Behind the nose of a robotic mower sits a stereo camera, and this clear part covers it against rain, hose water and twigs. Measure forward from the camera's flange. The opening in the shell is 97.4 × 33.9 mm at 22 mm, with 2.7 mm corners, and narrows toward the camera by 1.5° on each side. The shell's face there is slightly hollow: it lies 10.2 mm forward at the lower edge, 11.6 mm at mid-height and 15.1 mm at the upper edge. Two lenses look out 60 mm apart. A foam frame on the flange, 95.6 × 32.1 mm outside, 86.6 × 23.1 mm inside and 5 mm thick, should be squeezed by about 30% against the part. Quantity is 20,000 a year.

It has to be clear, tough against twigs and shaped to a tapered hole, so I mould it in polycarbonate.

The outside follows the opening's 1.5° taper with 0.1 mm of clearance all round for a bond line. The taper guides it in from the front, but neither centres nor stops it: with this clearance it would wedge only 0.1 / tan 1.5° = 3.8 mm too deep, beyond the flange. So a jig has to centre it in the opening, and hold its rear edge 3.5 mm ahead of the flange's place, until the adhesive has set. The front edge is cut to the shell's own curve, from 10.2 mm ahead of the flange at the bottom to 15.1 mm at the top, so that it lies flush. A straight edge from 10 to 14 mm would stand up to 0.6 mm proud below mid-height and lie 1.1 mm deep at the upper edge, since the shell is hollow.

The pane is flat, 2 mm thick and set 1.2 to 2.9 mm behind a narrow, curved bezel, which meets a scraping branch before the optical face does. Behind the pane the part is hollow, leaving a rim about 2 mm thick that runs back to 3.5 mm from the flange. There it presses the 5 mm foam by 30%, which closes off the space in front of the lenses from dust and stray light. Both hollows have draft along the viewing direction, so the mould opens that way and the gate can sit on the side, out of view.

CAD program (CadQuery, mm):

```python
"""Camera window, in the mower's coordinates: forward is -x, up is +z, and the camera's flange lies at x = -390."""

import cadquery as cq

WINDOW_W, WINDOW_Z = 97, (230.5, 264)
PANE_X = (-398.2, -402.2)  # face of the pane at its lower and upper edge
SHELL_FACE = [(-400.5, 221), (-400.19, 232.88), (-400, 240), (-402.72, 252.68), (-406, 268)]  # (x, z): straight, a bend with its corner at the third point, and straight again
CAMERA_X = -392


def pad(x0, x1, r, draft, grow):
    """A rounded rectangle about the window's centre, larger by grow all round, that is drawn in from x0 toward x1."""
    w, h = WINDOW_W + 2 * grow, WINDOW_Z[1] - WINDOW_Z[0] + 2 * grow
    outline = cq.Sketch().rect(w, h).vertices().fillet(r + grow)
    plane = cq.Plane((x0, 0, sum(WINDOW_Z) / 2), (0, 1, 0), (1 if x1 > x0 else -1, 0, 0))
    return cq.Workplane(plane).placeSketch(outline).extrude(abs(x1 - x0), taper=draft)


def behind_pane(depth):
    """All that lies more than depth behind the face of the pane."""
    lean = (PANE_X[1] - PANE_X[0]) / (WINDOW_Z[1] - WINDOW_Z[0])
    low, high = WINDOW_Z[0] - 30, WINDOW_Z[1] + 30
    points = [(PANE_X[0] + depth - 30 * lean, low), (PANE_X[1] + depth + 30 * lean, high), (-360, high), (-360, low)]
    return cq.Workplane("XZ").polyline(points).close().extrude(300, both=True)


def behind_shell(back):
    """All that lies behind the shell's hollow face, as far as x = back."""
    low, start, corner, end, high = SHELL_FACE
    return (
        cq.Workplane("XZ")
        .moveTo(*low)
        .lineTo(*start)
        .bezier([start, corner, end])
        .lineTo(*high)
        .lineTo(back, high[1])
        .lineTo(back, low[1])
        .close()
        .extrude(300, both=True)
    )


result = (
    pad(-412, -392, 2.5, 1.5, 0.1)
    .intersect(behind_shell(CAMERA_X - 1.5))  # the front edge lies flush with the shell
    .cut(pad(-412, -390, 4, 3, -1.6).cut(behind_pane(0)))  # leaves the bezel
    .cut(pad(-390, -412, 4, 1.5, -2.2).intersect(behind_pane(2)))
)
```
